Two magnetic catches for a dresser's doors need something to hang from behind the rail above the door opening, where each magnet pulls with 20 N and the doors are sometimes slammed. With the rail's back face, its underside and the middle of the opening as datums, the catches are 32 mm long and 13 mm deep, centred 40 mm each side, start 10 mm behind the rail and seat 1.5 mm below its underside, each held by two 2.9 × 16 mm screws 12 mm either side of its centre and 16.9 mm behind the rail. The rail is 60 mm high and has 8 mm dowels standing out 15 mm, 30 mm up and 40 mm each side, and a drawer frame lies 60 mm up; one is needed for each of 400 dressers a year, out of sight in a bedroom.

Nobody sees this part and its loads are small, so it is a plain pine block, sawn and bored, with no shaping. One block for both catches keeps them in line with each other.

It is 124 mm long, which leaves 6 mm beyond each catch, and 28 mm deep, 5 mm more than the catches reach. Its underside is the catches' seat.

At 50 mm high it covers the dowels well and stays 11.5 mm below the drawer frame. The dowel holes are 31.5 mm above the underside and 16 mm deep. The screws' pilots come up 15 mm from below, so the two sets of holes stay more than 12 mm apart.

The magnets draw the block against the rail. A slam pushes it away, against two dowels and a glued face of about 124 × 48 mm.

CAD program (OpenSCAD, mm):

```openscad
/*
Catch block. Dowelled behind the waist rail, above the doors; it carries both catches.

x = 0 is the middle of the opening, y = 0 the rail's back face, and z = 0 the block's underside, 1.5 mm below the rail's.
*/

$fn = 96;

RAIL_H = 60;
SILL_Z = 130;
DOOR_OPENING = 458;
WAIST_Z = SILL_Z + DOOR_OPENING;
DOWEL_D = 8;
DOWEL_L = 30;
CATCH_X = 40;
STRIKE_L = 10;
CATCH_SCREW_X = [-12, 12];
CATCH_SCREW_Y = 6.9;
CATCH_BLOCK = [124, 28, 50];
CATCH_SEAT = WAIST_Z - 1.5;  // the seat's height is from the floor
PILOT = 2.1;
DOWEL_HOLE = DOWEL_D + 0.1;
CATCH_HOLES = [for (s = [-1, 1], x = CATCH_SCREW_X) [s * CATCH_X + x, STRIKE_L + CATCH_SCREW_Y]];
eps = 0.01;

module catch_holes() {
    for (p = CATCH_HOLES)
        translate([p[0], p[1], -eps])
            cylinder(d = PILOT, h = 15 + eps);
}

module dowel_holes() {
    for (s = [-1, 1])
        translate([s * CATCH_X, -eps, WAIST_Z + RAIL_H / 2 - CATCH_SEAT])
            rotate([-90, 0, 0])
                cylinder(d = DOWEL_HOLE, h = DOWEL_L / 2 + 1 + eps);
}

difference() {
    translate([-CATCH_BLOCK[0] / 2, 0, 0])
        cube(CATCH_BLOCK);
    catch_holes();
    dowel_holes();
}
```
